A drone's polyethylene spray tank hangs by its roof at four places, and at each of them a backing inside the tank holds two M6 studs that pass up through the roof to a hanger. The studs are pressed in 50 mm apart along the middle of a flat strip of roof 30 mm wide, with a gasket between backing and roof, and the only way in is a filler mouth 152 mm across. At full thrust with a full tank each place carries about 250 N, and the piece stays in pesticide for life; 32,000 a year.

The roof rests on this plate, so its job is to spread 250 N over soft polyethylene and keep the gasket evenly pressed. Stainless 316 is chosen because the plate is always wet with pesticide.

It measures 22 × 72 mm. The width leaves 4 mm on each side before the roof starts to curve, so the gasket lies flat. The length reaches 11 mm past each stud. Less corners and holes, about 1,470 mm² bears on the roof: 0.17 MPa from the load. The nuts press harder: turned 1 N m beyond its running torque, each pulls about 830 N, and the two add 1.1 MPa. The sum, 1.3 MPa, is an average: so thin a plate bends between the studs and presses hardest round them. If only the 11 mm on each side of a stud bore, about 430 mm², it would be 2.2 MPa, which polyethylene can still carry for years without creeping much. The gasket isn't pressed evenly, then, but it is tightest round the holes, where it seals. The 8 N m usual for M6 would add 9 MPa even on average, so the nuts must stop at 1 N m beyond their running torque.

At 1.5 mm thick it is just under the 1.6 mm that catalogues ask for pressed M6 studs, so their hold is to be tested. The studs are of precipitation-hardened stainless, made for stainless sheet, and the plate is of annealed strip, so that they bite into it. Studs of stainless 304 would be no harder than the plate, wouldn't clinch and would spin under the nuts. The program notes the studs, the strip and the limit on the nuts' torque. The commoner hardened studs, of 400-series stainless, would rust in the pesticide. With two of them through the roof the plate can't turn while the nuts are tightened from outside. Corners of 8 mm radius won't cut the gasket or scratch the tank on the way in through the filler, which it passes easily.

It is pierced and blanked, then tumbled to remove the burr.

CAD program (build123d, mm):

```python
"""Stud plate."""

import math
from build123d import *

SIDES = (1, -1)
STUD_Y = 25
STUD_PLATE = (22, 72)
STUD_PLATE_T = 1.5  # annealed 316 strip, so that the studs bite
CUT = Mode.SUBTRACT


def tan(degrees):
    return math.tan(math.radians(degrees))


def rect(width, height, radius=0, x=0, y=0):
    return [(x + a * width / 2, y + b * height / 2, radius) for a, b in ((-1, -1), (1, -1), (1, 1), (-1, 1))]


def outline(corners, inset=0):
    """A face inside the corners (u, v) or (u, v, radius), with its rim moved in by inset."""
    spots = [Vector(*c[:2]) for c in corners]
    inset *= math.copysign(1, sum(a.cross(b).Z for a, b in zip(spots, spots[1:] + spots[:1])))
    bends = []
    for k, corner in enumerate(corners):
        come, go = (spots[k] - spots[k - 1]).normalized(), (spots[(k + 1) % len(spots)] - spots[k]).normalized()
        turn = math.atan2(come.cross(go).Z, come.dot(go))
        left = Vector(0, 0, 1).cross(come + go).normalized()
        tip = spots[k] + left * (inset / math.cos(turn / 2))
        radius = max(corner[2] - math.copysign(1, turn) * inset, 0.3) if any(corner[2:]) else 0
        reach = radius * abs(math.tan(turn / 2))
        bends.append((tip - come * reach, tip + left * math.copysign(radius / math.cos(turn / 2) - radius, turn), tip + go * reach))
    edges = []
    for bend, after in zip(bends, bends[1:] + bends[:1]):
        if (bend[2] - bend[0]).length > 1e-6:
            edges.append(Edge.make_three_point_arc(*bend))
        if (after[0] - bend[2]).length > 1e-6:
            edges.append(Edge.make_line(bend[2], after[0]))
    return Face(Wire(edges))


def pad(corners, start, end, draft=0, at=Plane.XY, inset=0, mode=Mode.ADD):
    """Extrudes an outline from start to end along the plane's normal; with draft it narrows on the way."""
    first = at.offset(start) * outline(corners, inset)
    if draft:
        return loft([first, at.offset(end) * outline(corners, inset + abs(end - start) * tan(draft))], ruled=True, mode=mode)
    return extrude(first, end - start, at.z_dir, mode=mode)


def post(d, start, end, draft=0, spots=((0, 0),), at=Plane.XY, mode=Mode.ADD):
    """Round bosses or holes, d across at start."""
    side = [(0, start), (d / 2, start), (d / 2 - abs(end - start) * tan(draft), end), (0, end)]
    one = Solid.revolve(Plane.XZ * outline(side), 360, Axis.Z)
    add([at.location * Pos(*spot) * one for spot in spots], mode=mode)


STUDS = [(0, b * STUD_Y) for b in SIDES]
BACKING = rect(*STUD_PLATE, 8)
# For pressed M6 studs of precipitation-hardened stainless, made for stainless sheet; their nuts stop at 1 N m beyond running torque
BACKING_HOLES = {6: STUDS}
corners = BACKING
thickness = STUD_PLATE_T
holes = BACKING_HOLES

with BuildPart() as blank:
    pad(corners, 0, thickness)
    for d, spots in holes.items():
        post(d, 0, thickness, 0, spots, mode=CUT)

result = blank.part
```
